This arm swings a tube bender's roller round its die. Datum: post axis x = 0, tube axis z = 0.

- Post: 23.9 mm, up to z = 57. The arm rests on a 40 mm collar at z = 21 and lifts off.
- Roller bolt: 15.9 mm shank, 27 mm hexagon head seated at z = 60. It slides from x = 75, where the arm stops it, to 147.
- Carriage on that bolt: 43 mm wide, top at z = 31.6.
- Thumb wheel: 46 mm, pushes outward at x = 206. Its 24.4 mm sleeve reaches 14 mm further. An M6 keeper screw, 10 mm under its head, enters from below at x = 213, tip at z = −11.
- Handle stub: 28.07 mm, pressed in from x = 221. An M6 set screw from below locks it at x = 234.
- Loads: 16 kN from the wheel, 3 kN sideways from the bolt, 640 N from the hand at x = 738.
- 3,000 a year.

The wheel pushes at tube height while the arm passes above, so the arm bends as well as stretches. Its shape, with an eye at one end and a hanging block at the other, suits a sand casting in ductile iron, milled where parts slide or seat.

The arm is 45 mm wide and 33 mm deep at the slot. There 16 kN x 48 mm gives about 160 MPa. Tension and sideways pull bring it to some 215 MPa, under the yield of 300 at this thickness, though the fillets see more. A rib under the thinner stretches carries the same moment to eye and block.

The slot is 16.1 mm wide, so it guides the bolt closely and takes its side push. A 28 mm recess keeps the 27 mm head from turning. A 10 mm web under the slot's inner end stops the bolt.

The sleeve's bore is 25 mm, looser than the slot, so that the wheel can float. The stub's seat is 30 mm deep and ends at a shoulder.

The model, in CadQuery:

```python
"""Lever."""

import cadquery as cq
from math import radians, tan

DRAFT, STOCK = 1.5, 2.5  # sand castings: draft, and stock on faces that are machined
CAST_R, BLEND_R, EDGE_R = 3, 2, 1.5  # corners of the castings
CHAMFER = 1
EYE_BORE = 24
EYE_Z = 21
LEVER_W, LEVER_L, TOP_R = 45, 232, 2
TOP_Z, RELIEF_Z, SLIDE_Z = 65, 44, 32
SLIDE_FROM, SLIDE_TO, RAMP = 38, 177, 5
BLOCK_X, SOCKET_FROM, SOCKET_TO = 211, 206, 251
SLOT_FROM, SLOT_TO, SLOT_W, RECESS_TO, RECESS_W, RECESS_H = 37, 148, 16.1, 153, 28, 5  # the slot guides the bolt and takes the roller's side push
RIB_W, RIB_ROOT_W = 24, 40  # a rib under both reliefs, flush with the slide, carries the moment of the roller's thrust
RUNOUT_X, RUNOUT_R = 24, 10  # the slide runs out in this radius at the eye, and into the thumb wheel's seat
THROUGH_FROM, SLOT_FLOOR = 75, 42  # a web under the slot's inner end stops the roller at the rim of the smallest die (100 across)
SLEEVE_BORE, SEAT_BORE, SEAT_FROM = 25, 28, 221  # for the thumb wheel's sleeve and the stub
SET_D = 6
KEEPER_X, KEEPER_Z, SPOT_D = 213, -21, 10  # the keeper screw is tightened on a spot face under the block
LOCK_X = 234
SLOPE = tan(radians(DRAFT))


def drafted(plane, profile, depth):
    """A profile on the parting plane, carried to this depth on both sides with draft."""
    outline = profile.reset().faces().val().outerWire()
    end = outline.offset2D(-depth * SLOPE, "intersection")[0]
    front, back = (
        cq.Solid.makeLoft([outline, end.translate(cq.Vector(0, 0, z))]).moved(cq.Location(plane))
        for z in (depth, -depth)
    )
    return cq.Workplane(obj=front).union(cq.Workplane(obj=back))


def drafted_round(plane, d, start, end):
    """A round boss along the plane's normal, with both ends drafted from the parting at y = 0."""
    axis = cq.Plane.named(plane).zDir
    profile = cq.Sketch().polygon([(start, -d), (end, -d), (end, d), (start, d), (start, -d)])
    return drafted(cq.Plane((0, 0, 0), axis, (0, 1, 0)), profile, d).intersect(
        cq.Workplane(plane)
        .workplane(offset=start)
        .cylinder(end - start, d / 2, centered=(True, True, False))
    )


def join(body, part, where=lambda p: True):
    """Add a part to the casting, with a fillet along the edges where they meet."""
    joined = body.union(part)
    old = body.edges().vals() + part.edges().vals()
    new = cq.Compound.makeCompound(joined.edges().vals()).cut(*old).Edges()
    return joined.newObject([e for e in new if where(e.positionAt(0.5))]).fillet(CAST_R)


def lever_rib():
    """From the eye to the block, and down that to the socket."""
    slide, seat, root = SLIDE_Z - STOCK, SOCKET_FROM - STOCK, RELIEF_Z + BLEND_R
    profile = (
        cq.Sketch()
        .polygon([(0, slide), (seat, slide), (seat, 0), (SEAT_FROM, 0), (SEAT_FROM, root), (0, root), (0, slide)])
        .vertices(cq.selectors.NearestToPointSelector((seat, slide, 0)))
        .fillet(2 * CAST_R)
    )
    web = drafted(cq.Plane.named("XZ"), profile, RIB_W / 2)
    foot = slide + RIB_W / 2 * SLOPE
    flare = (
        cq.Workplane("YZ")
        .polyline([(0, SLIDE_Z), (RIB_W / 2, foot), (RIB_ROOT_W / 2, root), (-RIB_ROOT_W / 2, root), (-RIB_W / 2, foot)])
        .close()
        .extrude(SEAT_FROM)
    )
    return web.union(flare)


def lever_casting():
    top, slide, half = TOP_Z + STOCK, SLIDE_Z - STOCK, LEVER_W / 2
    profile = (
        cq.Sketch()
        .polygon([(-LEVER_W, RELIEF_Z), (SLIDE_FROM - RAMP, RELIEF_Z), (SLIDE_FROM, slide), (SLIDE_TO, slide), (SLIDE_TO, RELIEF_Z), (BLOCK_X, RELIEF_Z),
                  (BLOCK_X, -half), (LEVER_L, -half), (LEVER_L, top), (-LEVER_W, top), (-LEVER_W, RELIEF_Z)])
        .vertices(cq.selectors.BoxSelector((0, RELIEF_Z - 1, -1), (LEVER_L, RELIEF_Z + 1, 1)))
        .fillet(CAST_R)
    )
    body = (
        drafted(cq.Plane.named("XZ"), profile, half)
        .faces("|Y")
        .edges()
        .filter(lambda e: e.Center().x > -half and 0 < e.Center().z < TOP_Z)
        .fillet(EDGE_R)
    )
    for plane in (
        cq.Plane((LEVER_L / 2, 0, -LEVER_L), (1, 0, 0), (0, 0, 1)),
        cq.Plane((-LEVER_L, 0, LEVER_L / 2), (0, 0, 1), (1, 0, 0)),
    ):  # round at the eye and under the block
        body = body.intersect(cq.Workplane(plane).slot2D(LEVER_L + LEVER_W, LEVER_W).extrude(3 * LEVER_L))
    body = join(body, drafted_round("XY", LEVER_W, EYE_Z - STOCK, TOP_Z), lambda p: p.x > 1)
    body = join(body, drafted_round("YZ", LEVER_W, SOCKET_FROM - STOCK, SOCKET_TO + STOCK), lambda p: p.z > 1)
    return join(body, lever_rib())


envelope = cq.Workplane("XY", origin=(-LEVER_W, 0, -LEVER_W)).box(
    SOCKET_TO + LEVER_W, 2 * LEVER_W, TOP_Z + LEVER_W, centered=(False, True, False)
)
lever = (
    lever_casting()
    .intersect(envelope)
    .faces(">Z").edges().fillet(TOP_R)
    .faces(">X").edges().chamfer(CHAMFER)
)

# the eye's foot, the carriage's slide and the thumb wheel's seat
machined = (
    cq.Sketch()
    .polygon([(-LEVER_W, -LEVER_W), (SOCKET_FROM, -LEVER_W), (SOCKET_FROM, SLIDE_Z), (RUNOUT_X, SLIDE_Z), (RUNOUT_X, EYE_Z), (-LEVER_W, EYE_Z), (-LEVER_W, -LEVER_W)])
    .vertices(">Y")
    .fillet(RUNOUT_R)
)
lever = lever.cut(cq.Workplane("XZ", origin=(0, LEVER_W, 0)).placeSketch(machined).extrude(2 * LEVER_W))

for start, end, width, floor in ((THROUGH_FROM, SLOT_TO, SLOT_W, SLIDE_Z), (SLOT_FROM, SLOT_TO, SLOT_W, SLOT_FLOOR), (SLOT_FROM, RECESS_TO, RECESS_W, TOP_Z - RECESS_H)):
    lever = lever.cut(
        cq.Workplane("XY", origin=((start + end) / 2, 0, floor))
        .slot2D(end - start + width, width)
        .extrude(TOP_Z - floor)
    )

result = (
    lever
    .copyWorkplane(cq.Workplane("XY", origin=(0, 0, TOP_Z)))
    .hole(EYE_BORE)
    .copyWorkplane(cq.Workplane("YZ", origin=(SOCKET_TO, 0, 0)))
    .cboreHole(SLEEVE_BORE, SEAT_BORE, SOCKET_TO - SEAT_FROM, SOCKET_TO - SOCKET_FROM)
    .copyWorkplane(cq.Workplane(cq.Plane((KEEPER_X, 0, -LEVER_W / 2), (1, 0, 0), (0, 0, -1))))
    .cboreHole(SET_D, SPOT_D, LEVER_W / 2 + KEEPER_Z, LEVER_W / 2)
    .copyWorkplane(cq.Workplane("XY", origin=(LOCK_X, 0, 0)))
    .hole(SET_D, LEVER_W)
)
```
